- Dry pressure hull of a small tethered camera vehicle, for 10 m of fresh or sea water. Two a year.
- Datum: rear end face and axis, in mm.
- Front: a ring with a 114.5 bore slips over the last 20; its shoulder stops at 280.
- Two split clamps, bore 111.3, sit at 138 to 158 and 210 to 240. They may not slide under 190 N along the axis, nor roll. A 4 x 4 x 16 parallel key lies beneath each, centred at 148 and 225.
- Rear plug: 104.3 across for 10, then 102.8 to 36. Its two O-rings, 104.1 across when free, lie between 19.5 and 32 and seal in a 103 bore.
- Three radial M4 screws hold the plug at 6: one on top, the others 120° apart. A 4 mm pin, centred 57.15 below the axis, reaches 22.
- A sled slides inside on runners of 50.15 radius.
- A hand may lean on top with 200 N.

The ring's bore points to 4 inch schedule 40 PVC pipe, 114.3 by 6 mm, so the tube is sawn from stock and finished on lathe and mill.

Each clamp gets a turned seat of 111.3 mm with 0.3 mm play at each end. The 1.5 mm shoulders take the axial pull, and a key pocket 1.5 mm deep stops rolling. The wall left under the clamps is 4.5 mm, but only 3 mm at the key pockets; there, at 10 m of sea water, the mean hoop stress is 0.101 × 111.3 / 6 = 1.9 MPa, and PVC yields at about 50.

Pipe bores vary, so the rear is bored to 103 mm, 40 mm deep, which gives the O-rings a true surface. The first 11 mm open to 104.5 mm, wider than the free rings, so they pass the screw holes untouched. An 8 mm ramp then squeezes them gently.

The plug's pin runs in an outside keyway, 4.2 wide, 2.2 deep and 25 mm long, which never breaks into the sealed bore.

The model, in CadQuery:

```python
"""Hull tube, stood on its rear end: z runs forward from that face, and the underside is at -y.
DOME_SEAT, HULL_FRONT, HULL_END and REAR_Y are measured aft from the front face of the front clamp."""

import cadquery as cq

HULL_D, HULL_BORE = 114.3, 102.3
DOME_SEAT = -45
DOME_RING_FLOOR = 5
HULL_FRONT = DOME_SEAT + DOME_RING_FLOOR
HULL_L = 280
HULL_END = HULL_FRONT + HULL_L
SEAT_D, SEAT_PLAY = 111.3, 0.3  # each frame sits between two shoulders, which take the tether's pull
FRAME_KEY_W, FRAME_KEY_L, FRAME_KEY_SUNK, FRAME_KEY_PLAY = 4, 16, 1.5, 0.1  # a DIN 6885 key under each seat keeps the hull from rolling in its frame
SEAL_BORE, SEAL_BORE_L = 103, 40
MOUTH_BORE, MOUTH_L, MOUTH_RAMP = 104.5, 11, 8  # the O-rings pass the screw holes untouched
CLOSURE_FLANGE = 8
KEY_L = 30
KEYWAY_W = 4.2
KEYWAY_DEPTH = 2.2
KEYWAY_L = KEY_L - CLOSURE_FLANGE + 3
RETAINER_AT = 6
RETAINER_ANGLES = (90, 210, 330)
FRAME_T = 30
REAR_Y, REAR_T = 82, 20
SEATS = [(HULL_END - y - depth - SEAT_PLAY, HULL_END - y + SEAT_PLAY) for y, depth in ((REAR_Y, REAR_T), (0, FRAME_T))]  # from the tube's rear end
FRAME_KEYS = [(near + far) / 2 for near, far in SEATS]
EDGE = 0.5
CLEAR = {3: 3.4, 3.5: 4, 4: 4.5, 6: 6.6}


r = HULL_D / 2
tube = (
    cq.Workplane("XZ")
    .polyline([(MOUTH_BORE / 2 + EDGE, 0), (r - EDGE, 0), (r, EDGE), (r, HULL_L - EDGE), (r - EDGE, HULL_L),
               (HULL_BORE / 2, HULL_L), (HULL_BORE / 2, SEAL_BORE_L + 1), (SEAL_BORE / 2, SEAL_BORE_L),
               (SEAL_BORE / 2, MOUTH_L + MOUTH_RAMP), (MOUTH_BORE / 2, MOUTH_L), (MOUTH_BORE / 2, EDGE)])
    .close()
    .revolve(360, (0, 0, 0), (0, 1, 0))
)
for near, far in SEATS:
    tube = tube.cut(cq.Workplane("XY", origin=(0, 0, near)).circle(r + 1).circle(SEAT_D / 2).extrude(far - near))

keyway = cq.Workplane("XZ", origin=(0, -r, 0)).slot2D(2 * KEYWAY_L, KEYWAY_W, 90).extrude(-KEYWAY_DEPTH)
frame_keyways = (
    cq.Workplane("XZ", origin=(0, -SEAT_D / 2, 0))
    .pushPoints([(0, z) for z in FRAME_KEYS])
    .slot2D(FRAME_KEY_L + FRAME_KEY_PLAY, FRAME_KEY_W + FRAME_KEY_PLAY, 90)
    .extrude(-FRAME_KEY_SUNK)
)
tube = tube.cut(keyway).cut(frame_keyways)

retainer_hole = cq.Workplane("YZ", origin=(0, 0, RETAINER_AT)).circle(CLEAR[4] / 2).extrude(r + 1)
for a in RETAINER_ANGLES:
    tube = tube.cut(retainer_hole.rotate((0, 0, 0), (0, 0, 1), a))

result = tube
```
